- A child lifts a 1.1 kg toy robot by this piece, on the back of its pelvis. Allow for a snatch of about three times the weight, 33 N, at the grip.
- It mounts on a flat upright plate, 2 mm thick. Two round sockets lie 31.2 mm apart at the same height, in collars that stand 1.5 mm proud of the plate. Each is 1.5 mm deep, so that its floor is level with the plate's face, and 5.95 mm across at the floor, with a 2.7 mm hole through the plate.
- 2.3 mm tapping screws come from inside and reach 6 mm past the socket floors.
- A child's finger, 12 mm thick, must pass behind the grip.
- Midway between the sockets and 6 mm higher lies a cover screw. A 5 mm driver must reach it straight from behind.
- Stay within 25 mm of the plate.
- Indoor use; 100,000 a year.

The grip is a round ABS bar, 5.8 mm thick, bent into a U and moulded in one piece. Two legs run straight back from the sockets, drop 10 mm and join in a cross bar. At socket height the bar would pass a 5 mm driver with only 0.6 mm to spare; dropped, it is well clear.

There is 14 mm between plate and bar for the finger, and the whole handle stands 20 mm off the plate.

With 33 N at the bar, each leg carries 16.5 N at 17 mm, or 280 N mm. The leg's end is 5.5 mm across with a 1.9 mm screw hole, so it sees about 17 MPa, well under ABS's strength. The screws' hold is to be tested.

The legs taper toward the sockets so that they draw from the mould. A 2 mm groove, 3.7 mm deep, cores the bar from the side facing the robot, where it is hidden, and limits sinking.

The model, in CadQuery:

```python
"""Carry handle. The origin lies on the floor under the robot's middle; z is up, and the robot faces +y.
The plate's outer face is at y = -41.5, and the sockets' axes are at z = 179."""

import math
import cadquery as cq

DRAFT = 1.2
PIN_DRAFT = 0.7
PILOT_D = 1.85
PELVIS_PLATE_FACE = 41.5
HANDLE_X, HANDLE_Z, HANDLE_BAR_Z, HANDLE_Y, HANDLE_D = 15.6, 179, 169, 58.5, 5.8  # 14 mm for a finger behind the bar


def tan(degrees):
    return math.tan(math.radians(degrees))


def rounded_path(points, radius):
    """An open wire through the points, with its square corners rounded."""
    points = [cq.Vector(*p) for p in points]
    edges, start = [], points[0]
    for before, here, after in zip(points, points[1:], points[2:]):
        back, on = (before - here).normalized(), (after - here).normalized()
        bend = here + back * radius
        middle = here + (back + on) * (radius * (1 - math.sqrt(0.5)))
        end = here + on * radius
        edges += [cq.Edge.makeLine(start, bend), cq.Edge.makeThreePointArc(bend, middle, end)]
        start = end
    edges.append(cq.Edge.makeLine(start, points[-1]))
    return cq.Wire.assembleEdges(edges)


def rod(start, length, d, draft, way):
    """A round pin along y that is d across at its start and narrows by draft toward its end."""
    return cq.Workplane(
        obj=cq.Solid.makeCone(d / 2, d / 2 - length * tan(draft), length, cq.Vector(*start), cq.Vector(0, way, 0))
    )


def pilot(x, z, mouth, floor):
    """The cored hole in which a tapping screw cuts its thread."""
    mouth -= 0.3
    return rod((x, -mouth, z), floor - mouth, PILOT_D + 0.08, PIN_DRAFT, -1)


side = [(HANDLE_X, 4.2 - HANDLE_Y, HANDLE_Z), (HANDLE_X, -HANDLE_Y, HANDLE_Z), (HANDLE_X, -HANDLE_Y, HANDLE_BAR_Z)]
path = rounded_path(side + [(-x, y, z) for x, y, z in reversed(side)], 4)
handle = cq.Workplane("XZ", origin=side[0]).circle(HANDLE_D / 2).sweep(path)

for hand in (1, -1):
    root = (hand * HANDLE_X, 4.2 - HANDLE_Y, HANDLE_Z)
    handle = handle.union(rod(root, HANDLE_Y - 4.2 - PELVIS_PLATE_FACE, HANDLE_D, PIN_DRAFT, 1))
for hand in (1, -1):
    handle = handle.cut(pilot(hand * HANDLE_X, HANDLE_Z, PELVIS_PLATE_FACE, HANDLE_Y - 5))

# The groove along the inner side of the bar
length, depth = 2 * (HANDLE_X - 2), 5.3
widening = 2 * depth * tan(DRAFT)
groove = (
    cq.Workplane("XZ", origin=(0, 4.5 - HANDLE_Y, HANDLE_BAR_Z))
    .slot2D(length + widening, 2 + widening)
    .workplane(offset=depth)
    .slot2D(length, 2)
    .loft(ruled=True)
)

result = handle.cut(groove)
```
